A guard sleeve and an air hose leave the side of a swinging tower and cross to a moving cylinder. This part anchors the sleeve and guides the hose where they leave.

- Seat: a flat upright face with two M4 threads, 10 mm deep, one 12 mm above the other. The lower thread's mouth is the datum.
- Sleeve: 12 mm outside, soft plastic, upright. Its axis is 16 mm out from the face and 12 mm forward. It must not slip or be cut.
- Hose: 6 mm, upright, axis 7 mm out and 23 mm forward. It needs guiding only.
- The flat ends 9 mm below the datum; stay above that.
- Load: the light tug of the bending sleeve at every arm stroke.
- Indoors, beside a moulding press.
- 300 a year.

The sleeve has to be gripped over some length without a sharp edge, so I mill a 26 × 36 × 38 mm block from acetal, which is kind to soft plastic.

The sleeve's bore is 12 mm, its own size. A 1.5 mm slit runs from this bore out through the back edge. The two M4 mounting screws cross the slit, so tightening them fixes the block to its seat and pinches the sleeve at once. No separate clamp is needed.

The hose only needs guiding, so its hole is 6.5 mm and lies outside the pinch. About 5 mm of material remains between the two bores and 4 mm outside the sleeve. The block starts 8 mm below the lower screw, which keeps it on the flat. Both bores run the full 38 mm height, so the lines leave upright. The sleeve bends over its upper mouth at every arm stroke, and a square edge there can cut it. Both ends of both bores are therefore rounded to a 1 mm radius. That leaves 36 mm of each bore straight, and at the mouths about 3 mm of material between the bores and outside the sleeve.

The model, in FreeCAD:

```python
"""Sleeve holder. The datum, the lower thread's mouth, is at (-14, 3, 336); -x points out from the seat, -y forward and z up."""

import FreeCAD as App
import Part
from FreeCAD import Vector

DOWN = Vector(0, 0, -1)
RIGHT = Vector(1, 0, 0)
CLEAR = {3: 3.4, 4: 4.5, 5: 5.5, 6: 6.6, 8: 9, 10: 11, 16: 17}


def span(x, y, z):
    """A block between the given limits."""
    return Part.makeBox(x[1] - x[0], y[1] - y[0], z[1] - z[0], Vector(x[0], y[0], z[0]))


def about(size, middle=0):
    return (middle - size / 2, middle + size / 2)


HOLDER_FACE, HOLDER_Z, HOLDER_SCREWS = -14, (328, 366), [(3, 336), (3, 348)]
SLEEVE_D, SLIT = 12, 1.5
MOUTH_R = 1  # at both ends of both bores, so that no edge cuts the bending sleeve
HOLDER_X, HOLDER_Y, SLEEVE_AT, HOSE_AT = (-40, HOLDER_FACE), (-27, 9), (-30, -9), (-21, -20)
HOLDER_HOLES = [
    Part.makeCylinder(SLEEVE_D / 2, HOLDER_Z[1] - HOLDER_Z[0], Vector(*SLEEVE_AT, HOLDER_Z[1]), DOWN),
    Part.makeCylinder(6.5 / 2, HOLDER_Z[1] - HOLDER_Z[0], Vector(*HOSE_AT, HOLDER_Z[1]), DOWN),
    *[Part.makeCylinder(CLEAR[4] / 2, HOLDER_X[1] - HOLDER_X[0], Vector(HOLDER_X[0], y, z), RIGHT) for y, z in HOLDER_SCREWS],
]

holder = span(HOLDER_X, HOLDER_Y, HOLDER_Z)
holder = holder.makeFillet(2, [e for e in holder.Edges if e.BoundBox.ZLength > 1])
holder = holder.cut(HOLDER_HOLES)
mouths = [e for e in holder.Edges if isinstance(e.Curve, Part.Circle) and e.Curve.Radius > 3]
holder = holder.makeFillet(MOUTH_R, mouths)  # the screws' holes and the block's corners are smaller
holder = holder.cut(span(about(SLIT, SLEEVE_AT[0]), (SLEEVE_AT[1], HOLDER_Y[1]), HOLDER_Z))  # its two screws pinch the sleeve

result = holder
Part.show(result)
```
